Two parallel arms raise the camera of a sewer crawler. Each is gripped by its own slipping clutch at the bottom, so something must tie them together. Lengths run along the arms from their lower pivot.
- The arms are 6.7 mm thick, with inner faces 51.2 mm apart. Their under edges have M3 threads at 38 and 108 mm.
- A magnet, 12 mm across and 4.5 high on an M3 stud, hangs below at 79 mm on the centre line. It marks the folded position.
- Folded, the arms lie 4 degrees above level. Their lower pivot is 9.5 mm above a flat deck, and their under edges lie 7.5 mm below the arms' centre line.
- Walls beside the arms are 66 mm apart. Stay between 25 and 120 mm from the pivot.
- A side knock of 50 N may come at the arms' tips, at 170 mm.
- Wet; 100 needed yearly.

A flat sheet under both arms is stiff in its own plane, which is the direction a side knock works in. It needs no bends, so it is laser-cut from aluminium 6061 and anodised black.

The sheet is 64.6 mm wide, flush with the arms' outer faces, and 90 mm long. Two screws, 70 mm apart, hold it to each arm, so neither arm can lean sideways alone.

Height under the folded arms sets the thickness. With 1.52 mm of sheet, the magnet's lower edge stays about 1.1 mm above the deck. A 3 mm sheet would push the magnet into it. One more hole, on the centre line at 79 mm, takes the magnet's stud. The corners are rounded to 3 mm.

The model, in FreeCAD:

```python
"""Link web."""

import FreeCAD as App
import Part
from FreeCAD import Vector

CLEARANCE = {1.6: 1.8, 2: 2.4, 2.5: 2.9, 3: 3.4, 4: 4.5, 5: 5.5, 6: 6.6}  # ISO 273, medium
LINK_T = 6.7
LINK_X = 25.6
WEB_SPAN, WEB_T, WEB_SCREWS = (28, 118), 1.52, (38, 108)
LIFT_MAGNET_AT = 79
WEB_HOLES = [(x, s * (LINK_X + LINK_T / 2)) for x in WEB_SCREWS for s in (-1, 1)]

web = Part.makeBox(WEB_SPAN[1] - WEB_SPAN[0], 2 * (LINK_X + LINK_T), WEB_T,
                   Vector(WEB_SPAN[0], -(LINK_X + LINK_T), 0))
web = web.makeFillet(3, [e for e in web.Edges if e.BoundBox.ZLength > WEB_T / 2])
holes = [Part.makeCylinder(CLEARANCE[3] / 2, WEB_T + 2, Vector(x, y, -1))
         for x, y in WEB_HOLES + [(LIFT_MAGNET_AT, 0)]]
web = web.cut(holes)

result = web
Part.show(result)
```
